Needed: 160 short shafts a year that carry and turn the roller brushes of a wet solar panel cleaner, up to 1.4 N m each at 350 rpm. Distances run outward from the inner face of a 20 mm end plate. A 16 mm lip seal lies at 0 to 7 mm, a 12 x 28 x 8 bearing at 8 to 16 mm, and a gear's hollow output, with a 12 mm bore and a 4 mm keyway, at 22 to 56 mm. On the other side the roller's hub ends 2 mm short of the face, with an open slot 13.1 mm wide and 10 mm deep, which a 4 mm screw closes, its near side 6.6 mm from the shaft's axis; the roller moves 1.5 mm each way as it warms. The shaft must stay in its bearing when the roller is taken off.

Seal, bearing and gear set the diameters, and strength doesn't: in the circlip's groove, 11.5 mm across, 1.4 N m gives only about 5 MPa. The shaft stands in water and grit. Against the water it is stainless 303, which also turns well. But 303 is soft, about 20 HRC, and can't be hardened, where a seal lip asks for 45 HRC, and for 55 HRC in grit: on bare 303 the lip would wear a groove and let water through to the bearing. So the 16 mm seat is turned to 15.92 mm and gets 0.03 mm of hard chrome, about 67 HRC, polished, which brings it to the 15.98 mm of the program. The rest is masked: with chrome on it, the 12 mm seat would measure 12.04 mm and not enter its bearing.

All round seats come in one chucking, so they run true to each other: 16 mm under the seal, then a shoulder at 8 mm and 12 mm out to 55 mm. The shoulder and a circlip just beyond the bearing hold the shaft both ways, and it stays put without the roller.

The inner end is milled to a 13 mm square, 10 mm long, with corners left round by the turned 16 mm diameter, for which the bar is 18 mm. It stops 1.5 mm short of the slot's floor, and its shoulder stands 1.5 mm off the hub, which gives the float. A keyseat 20 mm long and 2.5 mm deep takes the gear's torque.

The part in build123d (millimetres):

```python
"""Stub shaft. Z is the distance from the robot's middle; the end plate's inner face, from which the brief measures, lies at Z = 300. Its shoulder and a circlip keep it in its bearing when the roller is out."""

from build123d import *

LEAD = 0.5  # lead-in chamfer
BEARING_BORE = 12
BEARING_W = 8
SHAFT_PLAY = 0.02
PIN_FIT = 0.03
BRUSH_L = 574
HUB_FLANGE = 11
STUB_D = 16
DOG = 13
DOG_DEPTH = 10
END_FLOAT, STUB_TO = 1.5, 355  # the roller floats so far each way on the squares, as its core grows with heat
CLIP_D = 11.5
CLIP_GROOVE = 1.1
KEY_W, KEY_L, KEY_Y, KEY_SEAT = 4, 20, 342, 2.5  # DIN 6885 A 4 x 4 x 20
WALL_L = 600
PLATE_T = 20
END_Y = WALL_L / 2 + PLATE_T
SEAT_FLOOR = 4


def outline(*points):
    """A flat face through corner points, whichever way round they run."""
    area = sum(a[0] * b[1] - b[0] * a[1] for a, b in zip(points, points[1:] + points[:1]))
    return Face(Wire.make_polygon(points if area > 0 else points[::-1]))


def turned(*points):
    """A body of revolution about Z from (diameter, z) corners."""
    with BuildPart() as p:
        with BuildSketch(Plane.XZ) as s:
            add(outline(*[(d / 2, z) for d, z in points]))
        revolve(s.sketch, Axis.Z)
    return p.part


def ring(bore, d, low, high):
    return turned((bore, low), (d, low), (d, high), (bore, high))


STUB_FROM, DOG_TO = BRUSH_L / 2 + HUB_FLANGE - DOG_DEPTH + END_FLOAT, BRUSH_L / 2 + HUB_FLANGE + END_FLOAT
STUB_SHOULDER, CLIP_Y = END_Y - SEAT_FLOOR - BEARING_W, END_Y - SEAT_FLOOR + 0.1

# big is the size over 0.03 mm of polished hard chrome under the seal: turned to 15.92 there, and all else masked
seat, big = BEARING_BORE - SHAFT_PLAY, STUB_D - SHAFT_PLAY
with BuildPart() as p:
    add(turned((0, STUB_FROM), (big - 2 * LEAD, STUB_FROM), (big, STUB_FROM + LEAD), (big, STUB_SHOULDER - LEAD), (big - 2 * LEAD, STUB_SHOULDER), (seat, STUB_SHOULDER), (seat, STUB_TO - LEAD), (seat - 2 * LEAD, STUB_TO), (0, STUB_TO)))
    add(ring(CLIP_D, STUB_D, CLIP_Y, CLIP_Y + CLIP_GROOVE), mode=Mode.SUBTRACT)
    with BuildSketch(Plane.XY.offset(STUB_FROM)):
        Circle(STUB_D)
        Rectangle(DOG, DOG, mode=Mode.SUBTRACT)
    extrude(amount=DOG_TO - STUB_FROM, mode=Mode.SUBTRACT)
    with BuildSketch(Plane.YZ.offset(BEARING_BORE / 2 - KEY_SEAT)):
        with Locations((0, KEY_Y)):
            SlotOverall(KEY_L, KEY_W - PIN_FIT, rotation=90)
    extrude(amount=KEY_W, mode=Mode.SUBTRACT)

result = p.part
```
